- Purpose: anchors the removable tail of a foam drone. Two M4 screws come up from below, through this part, and pull fin and tailplane down.
- Datum: axis of the front screw, on the centre line, in mm.
- Rear screw: 55 aft. Under each head lies a washer 9 across.
- On top, round each screw, stands a spacer tube, 8 outside and 4.3 inside.
- A round cable socket, 10 across, is glued in 28 ahead of the datum, upright.
- The tail body is solid foam, about 59 wide at the rear screw. Leave 9 of foam at each side.
- Load in a 25 m/s dive: 28 N of lift on the tailplane and 15 N sideways on the fin, about 110 N of pull in all, most of it on the front screw.
- Damp is possible through the screw wells.
- 1,500 a year.

Foam can't take a screw, so the pull has to be spread. A flat plate of 3 mm birch plywood does that, laser cut and glued into a slot in the foam. Its face grain must run along the 108, the way the plate bends most: across the grain, plywood this thin is several times weaker. Damp can come up the screw wells, so the plywood needs a weatherproof bond (EN 314-2, class 3), and the wood left bare in the wells a coat of varnish.

At 26 × 108 it keeps about 2,200 mm² of face after its openings. Two screws pulling 110 N then press on the foam with 0.05 MPa on average. Even if the front screw took it all, the wood under its washer would see 2.3 MPa.

The screw holes are 4.5. The spacers stand on the wood around them, so tightening clamps plywood and tube and doesn't crush foam. The cable socket sits in a 10.2 hole, which leaves 0.1 all round for glue. A window of 14 × 35 between the screws takes out wood that carries little.

The model, in FreeCAD:

```python
"""Tail seat plate.

The origin is the middle of its underside; y points aft, z up. The front screw, the brief's datum, is at y = -12.
TAIL_SCREWS_Y, TAIL_LEAD_Y and TAIL_PLATE_Y are stations counted from the drone's nose.
"""

import FreeCAD as App
import Part
from FreeCAD import Vector

GLUE = 0.1  # bond line
PLY = 3
TAIL_SCREWS_Y, TAIL_LEAD_Y = (1050, 1105), 1022
TAIL_PLATE = (26, 108)
TAIL_PLATE_Y = 1062
LEAD_HOLE = 10
CLEAR = {3: 3.4, 4: 4.5}


def plate(size, holes=(), thick=PLY, windows=()):
    """A rectangular plate with round holes (x, y, diameter) and lightening windows (x, y, width, length)."""
    flat = Part.makeBox(size[0], size[1], thick, Vector(-size[0] / 2, -size[1] / 2, 0))
    for x, y, diameter in holes:
        flat = flat.cut(Part.makeCylinder(diameter / 2, thick, Vector(x, y, 0)))
    for x, y, width, length in windows:
        window = Part.makeBox(width, length, thick, Vector(x - width / 2, y - length / 2, 0))
        corners = [e for e in window.Edges if e.BoundBox.ZLength > thick / 2]
        flat = flat.cut(window.makeFillet(4, corners))
    return flat


lead_hole = LEAD_HOLE + 2 * GLUE
screw_hole = CLEAR[4]

result = plate(TAIL_PLATE, [(0, TAIL_LEAD_Y - TAIL_PLATE_Y, lead_hole), *((0, y - TAIL_PLATE_Y, screw_hole) for y in TAIL_SCREWS_Y)],
               windows=[(0, sum(TAIL_SCREWS_Y) / 2 - TAIL_PLATE_Y, 14, 35)])
Part.show(result)
```
